- Carries the load from an artificial leg's plastic socket into the metal adapter below it. Datum: the adapter's top face, z up.
- A steel washer, 46 mm across with a 28 mm hole, lies on that face up to z 2.
- The adapter has a boss 20 mm square with 4.5 mm corner radii, 12 mm high.
- One M12 × 16 cap screw comes from above, head 18 mm across, tightened to 45 kN.
- The socket's outside is a round bowl: radius 24 mm at z 2, 35 at z 14, 43 at z 25. Its wall should stay about 4 mm thick. The washer holds its lower lip.
- The limb rests at z 32 on a plate 76 mm across and 3 mm thick. The screw goes in through a 22 mm hole in its middle, and its head reaches z 30; a soft cap closes the hole.
- Bending up to 374 N m in a proof test, and the leg's twist.
- The fitter must be able to turn it in the socket to align the leg.
- 1,000 a year.

The load has to leave a 4 mm plastic wall over a wide area and end at one bolt. A cup does this. Its cone follows the bowl from 22.5 mm radius at z 5.5 to 40.5 mm at z 32, and is wedged and bonded there. Being round, it can be turned to the leg's alignment until the resin sets. A step at z 5.5 traps the socket's lip above the washer, while the cup itself stands on the washer, so the bolt squeezes only metal.

The screw's head may bear on as little as 17.2 mm across, and the fillet under it may be 13.7 mm wide. On a bare floor, the sharp edge of the 12.5 mm hole would foul that fillet. Opened to clear it, the hole would leave a ring of 86 mm² for 45 kN, or 525 MPa, and even 7075-T6 yields at about 500. So a recess 21.2 mm across, turned from z 18 down to z 17, takes a hardened steel washer 14 × 21 × 1 mm, which goes in ahead of the screw through the plate's 22 mm hole. The head stays at its height, and the washer spreads its load over some 125 mm², or 360 MPa. That decides for 7075-T6. The floor under the recess is 4.7 mm thick; round the head's edge it is sheared at about 170 MPa, half of what the alloy bears.

In bending, 45 kN keeps the cup's foot, a ring from 28 to 38 mm across, shut on the lower washer up to 330 N m. At the proof test's 374 N m its edge lifts slightly. The pressure then centres 8.3 mm off the axis, well inside the foot's 19 mm radius, so the screw holds. The test puts twice the heaviest wearer's weight on the leg; walking brings about 1.2 times it, or some 225 N m, and there the joint stays shut.

The pocket takes the twist, so the bolt need not. A recess at the top seats the plate flush at z 32.

The cup is turned outside and in, and only the square pocket is milled.

The model, in OpenSCAD:

```openscad
// Socket anchor. A cup that is wedged and bonded in the socket's end; a washer under it traps the socket's lip.

$fn = 180;
eps = 0.01;

BOSS = 20;
BOSS_CORNER = 4.5;
BOSS_HEIGHT = 12;
CENTRE_BOLT_SEAT = 18;
CENTRE_BOLT_WAY = [12.5, 19];  // diameters for the shank and the head
HEAD_WASHER_SEAT = [21.2, 1];  // diameter and depth, for a hardened washer 14 x 21 x 1: the bare floor would yield under the bolt's head
ANCHOR_WASHER = [46, 2];
SOCKET_FLOOR = 32;
FLOOR_PLATE = [76, 3];
ANCHOR_CONE = [[19, 2], [19.1, 5.5], [22.5, 5.5], [30, 14], [37.5, 25], [40.5, SOCKET_FLOOR]];  // radius and height

module boss_outline() {
    offset(r = BOSS_CORNER)
        square(BOSS - 2 * BOSS_CORNER, center = true);
}

// The pocket for a boss, upwards from the xy plane
module boss_pocket() {
    linear_extrude(BOSS_HEIGHT + 0.3)
        boss_outline();
}

module socket_anchor_blank() {
    hole = CENTRE_BOLT_WAY[0] / 2;
    seat = FLOOR_PLATE[0] / 2 + 0.15;
    ledge = SOCKET_FLOOR - FLOOR_PLATE[1];

    rotate_extrude()
        polygon([
            [hole, ANCHOR_WASHER[1]],
            each ANCHOR_CONE,
            [seat, SOCKET_FLOOR],
            [seat, ledge],
            [seat - 3, ledge],
            [27, CENTRE_BOLT_SEAT],
            [hole, CENTRE_BOLT_SEAT]
        ]);
}

difference() {
    socket_anchor_blank();
    boss_pocket();
    translate([0, 0, CENTRE_BOLT_SEAT - HEAD_WASHER_SEAT[1]])
        cylinder(d = HEAD_WASHER_SEAT[0], h = HEAD_WASHER_SEAT[1] + eps);
}
```
